All plugs at the back of a tube amplifier go into one panel, which lies against the inside of a 10 mm oak wall, behind a window 230 × 38 mm. From the window's centre, the wall takes 2.9 mm wood screws at x = 0 and ±110, y = ±26; the case leaves 33 mm above, 32 mm below and 137 mm to each side. The panel holds a C14 mains inlet (27.1 × 19.6 mm body, M3 screws 40 mm apart), a toggle switch with a keyed M12 bush (keyway at the top, 1.9 mm wide and 0.9 mm deep), an M12 fuse holder with flats 11 mm apart, two phono sockets with 8 mm bodies, four speaker posts in pairs at 19 mm pitch, whose insulating collars are 7.8 mm with flats 6.3 mm apart, and two M4 earth studs. Pushing in the mains plug loads it with 60 N; mains wiring lies behind it. Yearly need: 20.

A metal sheet that can be earthed suits the mains wiring behind it: aluminium 5052-H32, 2 mm, laser-cut and tumbled, left bare for the earth studs. At 256 × 62 mm it overlaps the window by 13 mm at the ends and 12 mm above and below.

The inlet sits in the middle, between the two middle screws, which are 52 mm apart. The push gives 60 × 52 / 4 = 780 N·mm. Between the switch and fuse holes 72 mm of sheet, less the inlet's cut-outs, leaves 37.5 mm: about 31 MPa.

Switch and fuse holder stand 42 mm to either side of the inlet. The phono sockets are at one end, 60 mm from the switch, and the earth studs at the other. The speaker pairs stand upright at ±74 mm.

Holes with flats for the speaker posts and the fuse holder, and a small key for the switch, stop these from turning when their nuts are tightened.

CAD program (OpenSCAD, mm):

```openscad
// Connector panel.

$fn = 96;

M3_HOLE = 3.4;
M4_HOLE = 4.5;
PANEL_L = 256;
PANEL_H = 62;
PANEL_T = 2;
PANEL_SCREWS = [for (x = [-110, 0, 110], y = [-26, 26]) [x, y]];
PHONOS = [for (y = [9, -9]) [-102, y]];
PHONO_HOLE = 8.2;
// 4 mm banana pair
POST_PITCH = 19;
POST_HOLE = 8;
POST_FLATS = 6.5;
RED_POSTS = [for (x = [74, -74]) [x, -POST_PITCH / 2]];
BLACK_POSTS = [for (x = [74, -74]) [x, POST_PITCH / 2]];
SWITCH_X = -42;
FUSE_X = 42;
M12_HOLE = 12.2;
FUSE_FLATS = 11.2;
PANEL_EARTHS = [[100, 9], [100, -9]]; // the inlet's earth has the upper stud to itself
SWITCH_KEY = [1.6, 0.8];
// IEC 60320 C14
INLET_W = 27.5;
INLET_H = 20;
INLET_SCREWS = [[-20, 0], [20, 0]];

// A circle with flats above and below, against turning.
module flatted(d, flats) {
    intersection() {
        circle(d = d);
        square([d, flats], center = true);
    }
}

module rounded_rect(w, h, r) {
    offset(r = r)
        square([w - 2 * r, h - 2 * r], center = true);
}

module holes(points, d) {
    for (p = points)
        translate(p)
            circle(d = d);
}

module inlet() {
    rounded_rect(INLET_W, INLET_H, 2);
}

module panel() {
    difference() {
        rounded_rect(PANEL_L, PANEL_H, 2);
        inlet();
        for (p = concat(RED_POSTS, BLACK_POSTS))
            translate(p)
                flatted(POST_HOLE, POST_FLATS);
        translate([FUSE_X, 0])
            flatted(M12_HOLE, FUSE_FLATS);
        holes(concat(PANEL_SCREWS, INLET_SCREWS), M3_HOLE);
        holes(PANEL_EARTHS, M4_HOLE);
        holes(PHONOS, PHONO_HOLE);
        holes([[SWITCH_X, 0]], M12_HOLE);
    }
}

// key for the switch's bush
module key() {
    translate([SWITCH_X, M12_HOLE / 2])
        square([SWITCH_KEY[0], 2 * SWITCH_KEY[1]], center = true);
}

translate([0, 0, -PANEL_T])
    linear_extrude(height = PANEL_T)
        union() {
            panel();
            key();
        }
```
